Datum: the plane of the tyre's inner edge, on the wheel's axis; depth is measured outward.

- Carries a drive wheel's tyre on a gearbox shaft.
- Tyre: polyurethane moulded on, 150 mm outside, 130 mm inside, 50 mm wide.
- Shaft: 20 mm, from a 25 mm shoulder at depth 20 to its end at depth 49.
- Key: 6 mm wide, 25 mm long with round ends, 2.5 mm proud of the shaft, from depth 22 to 47.
- Outer end: a 30 mm washer under an M6 screw in the shaft.
- Gearbox nose: 60 mm diameter, does not turn, reaches depth 18.
- Loads: 540 N radial, 68 N m peak torque both ways, 150 rpm.
- Factory floor, some oil.
- Two per carrier, 240 a year.

Everything here is round but the keyway, so the hub is turned from 6061-T6 bar and the keyway broached afterwards.

A dish 112 mm across and 20 mm deep takes in the gearbox nose with 2 mm to spare, which brings the tyre close to the gearbox's bearings. It leaves a 9 mm rim under the tyre. The dish's floor sits on the shaft's shoulder, and the washer clamps the 30 mm web against it.

The key is the hardest-worked contact. At 68 N m it pushes with 6.8 kN on 2.5 × 19 mm, about 143 MPa, roughly half of what this alloy yields at.

Dish, shoulder, bore and most of the rim are cut in one chucking, so the tyre runs true to the shaft. The 130 mm rim is plain, for the tyre to be moulded on. A 0.5 mm chamfer leads the shaft into the bore.

CAD program (build123d, mm):

```python
"""Wheel hub. The dish opens at z = 0, over the gearbox's nose."""

from build123d import *

WHEEL_D = 150
WHEEL_W = 50
TREAD = 10
DISH_D = 112
DISH_DEPTH = 20
SHAFT_D = 20
KEY_W = 6
KEYWAY_TO = 12.8


def turned(points):
    """A half section of (radius, z) points, to revolve about z."""
    with BuildSketch(Plane.XZ) as section:
        Polygon(*points, align=None)
    return section.sketch


LEAD_IN = 0.5
HUB_D = WHEEL_D - 2 * TREAD

out, dish, bore, c = HUB_D / 2, DISH_D / 2, SHAFT_D / 2, LEAD_IN
with BuildPart() as hub:
    revolve(turned([(dish + 1, 0), (out, 0), (out, WHEEL_W), (bore, WHEEL_W), (bore, DISH_DEPTH + c), (bore + c, DISH_DEPTH), (dish, DISH_DEPTH), (dish, 1)]), Axis.Z)
    Box(KEYWAY_TO, KEY_W, WHEEL_W, align=(Align.MIN, Align.CENTER, Align.MIN), mode=Mode.SUBTRACT)

result = hub.part
```
